- Mounting face for the exchangeable upper body of a robot; it turns with the neck.
- Datum: neck axis and the flange's lower face; angles from x, with the robot's front at −90 degrees.
- Below: a column 76 mm across. Its 39.97 mm spigot rises 8 mm and must also enter the upper body's bore. Eight M5 screws on a 65 mm circle, the first at 0 degrees, pass down through the column and the neck gear into the tapped inner ring of the neck bearing; a 4 mm pin stands on the same circle at 22.5 degrees.
- Above: the upper body's flat foot, 140 mm across, with six M5 screws from above on a 120 mm circle, the first at 0 degrees, and a 6 mm pin at 60 mm radius, straight ahead.
- Upper body: 9 kg, centred 293 mm above the datum, braked at up to 2 m/s² on 5 degrees. A shove of 150 N may act sideways at the mounting face.
- The shell's opening above is 154 mm wide; a dropped screw should not reach the gears below.
- 200 a year.

The foot needs a flat face, so no screw head may stand proud of it. The eight column screws are countersunk to 11.4, and the upper body's screws go into self-clinching steel nuts pressed in from below, in 6.4 mm holes. Steel threads also outlast repeated changes better than threads in aluminium.

I make it 5 mm thick, so the 8 mm spigot passes through the 40.2 bore and still stands 3 above to centre the upper body and take the 150 N shove into the column.

Braking on the ramp gives 9 × 2.9 × 0.29 = 7.5 N m. Even if one nut took it all, 130 mm from the foot's far edge, it would pull only 58 N, 22 mm outside the column. Plate of this thickness hardly notices that.

The diameter is 190, wider than the 154 opening, so whatever falls in lands on the flange. Laser cutting makes the disc; a jig finishes the countersinks, the pin holes and the nuts' seats.

CAD program (CadQuery, mm):

```python
"""Neck flange."""

import math
import cadquery as cq

BEARING_N = 8  # holes in each ring
BEARING_PCI = 65  # inner ring's holes' circle
SINK_D = 11.4  # an M5 countersunk head lies 0.1 under the face
CLINCH = {4: (7.9, 5.4), 5: (8.7, 6.4)}
DOWEL_D = 6
PIN_SLIP = 4.02
PLATE_T = 5
CLEAR = {2.5: 2.9, 3: 3.4, 4: 4.5, 5: 5.5, 6: 6.6}  # ISO 273, medium
FLANGE_D, FLANGE_BORE, FLANGE_PCD = 190, 40.2, 120  # the upper body takes 6 x M5 on the 120 circle, the spigot in its 40 H7 bore, and a pin in the 6 H7 hole ahead


def ring_of(circle, count, start=0):
    return [(circle / 2 * math.cos(math.radians(start + 360 * k / count)), circle / 2 * math.sin(math.radians(start + 360 * k / count))) for k in range(count)]


INNER_SCREWS = ring_of(BEARING_PCI, BEARING_N)
CLOCK_PIN = ring_of(BEARING_PCI, 1, 180 / BEARING_N)  # through gear, column and flange
FLANGE_NUTS, FLANGE_PIN_HOLE = ring_of(FLANGE_PCD, 6), [(0, -FLANGE_PCD / 2)]


flange = (
    cq.Workplane("XY")
    .circle(FLANGE_D / 2)
    .circle(FLANGE_BORE / 2)
    .extrude(PLATE_T)
    .faces(">Z")
    .workplane(origin=(0, 0, PLATE_T))
    .pushPoints(FLANGE_NUTS)
    .hole(CLINCH[5][1])
    .pushPoints(FLANGE_PIN_HOLE)
    .hole(DOWEL_D)
    .pushPoints(CLOCK_PIN)
    .hole(PIN_SLIP)
    .pushPoints(INNER_SCREWS)
    .cskHole(CLEAR[5], SINK_D, 90)
)

result = flange
```
